- One of four identical supports under a lying air receiver that carries a complete compressor.
- Datum: the floor, and the upright plane through the receiver's axis.
- Receiver: 500 outside diameter, axis 328 above the floor. Its wall is only about 3 mm thick.
- Floor anchor: M12, 200 out from the axis plane.
- One foot also holds a flat drain bracket against an upright outer face, 230 out from the axis plane, by an M8 bolt 30 above the floor. The same part must fit all four corners.
- Load: the machine weighs 225 kg. On an uneven floor two diagonal feet take it all, 2,210 / 2 = 1.1 kN each.
- Workshop floor, sometimes wet.
- 6,000 a year.

At 6,000 a year a progressive die pays, so the foot is a single strap of S235, 56 wide and 4.76 thick, pierced and bent in strip.

The strap runs from the shell down to a flat sole and back up to the shell. Its two end tabs lie tangent to the tank, 17° and 50° from its lowest point, so the load enters the thin wall at two places.

The outer leg is needed for strength. With the inner leg alone, the load at the sole's near edge would act on a lever of 84 mm: 1,100 x 84 / 211 mm³ = 440 MPa, far over the steel's 235. With both legs, shell and strap form a closed frame.

The outer leg drops upright for its last 68 mm, which gives the drain bracket its flat face. Every foot has that 9 mm hole, so one die serves all corners. The sole has a 13 mm anchor hole.

CAD program (CadQuery, mm):

```python
"""Foot. A strap whose two tabs lie on the shell; the origin is the outer edge of its sole."""

from itertools import pairwise
from math import cos, radians, sin
import cadquery as cq

UP = cq.Vector(0, 0, 1)


def polar(r, angle, x=0):
    return x + r * cos(radians(angle)), r * sin(radians(angle))


CLEAR = {4: 4.5, 5: 5.5, 6: 6.6, 8: 9, 10: 11, 12: 13.5}  # ISO 273
TANK_R = 250
TANK_Z = 328
FOOT_Y = 230
FOOT_W = 56
FOOT_SOLE = 56
FOOT_KNEE = 68
FOOT_T = 4.76
FOOT_HOLE_Z = 30


def folded(line, t, start, end):
    """Sheet of thickness t on the left of line, bent at each corner to the inside radius t, from x = start to end."""
    near = [cq.Vector(*p) for p in line]
    ways = [(b - a).normalized() for a, b in pairwise(near)]
    lefts = [UP.cross(way) for way in ways]
    mitres = [lefts[0], *((a + b) * (1 / (1 + a.dot(b))) for a, b in pairwise(lefts)), lefts[-1]]
    far = [p + mitre * t for p, mitre in zip(near, mitres)]
    outline = [(p.x, p.y) for p in near + far[::-1]]
    sheet = cq.Workplane("YZ", origin=(start, 0, 0)).polyline(outline).close().extrude(end - start)
    middle = (start + end) / 2
    for k, (a, b) in enumerate(pairwise(ways), 1):
        inner, outer = (far[k], near[k]) if a.cross(b).z > 0 else (near[k], far[k])
        for corner, r in ((inner, t), (outer, 2 * t)):
            nearest = cq.selectors.NearestToPointSelector((middle, corner.x, corner.y))
            sheet = sheet.edges("|X").edges(nearest).fillet(r)
    return sheet


def tab(angle, along):
    y, z = polar(TANK_R + FOOT_T, 270 - angle, FOOT_Y)
    return y + along * cos(radians(angle)), z + TANK_Z - along * sin(radians(angle))


outer_tab, inner_tab = 50, 17
line = [tab(outer_tab, -16), tab(outer_tab, 16), (0, FOOT_KNEE), (0, 0), (FOOT_SOLE, 0), tab(inner_tab, -16), tab(inner_tab, 20)]

foot = folded(line, FOOT_T, -FOOT_W / 2, FOOT_W / 2)
foot = foot.cut(cq.Workplane("XZ").center(0, FOOT_HOLE_Z).circle(CLEAR[8] / 2).extrude(-FOOT_T))
foot = foot.cut(cq.Workplane("XY").center(0, FOOT_SOLE / 2 + 2).circle(13 / 2).extrude(FOOT_T))  # anchor hole

result = foot
```
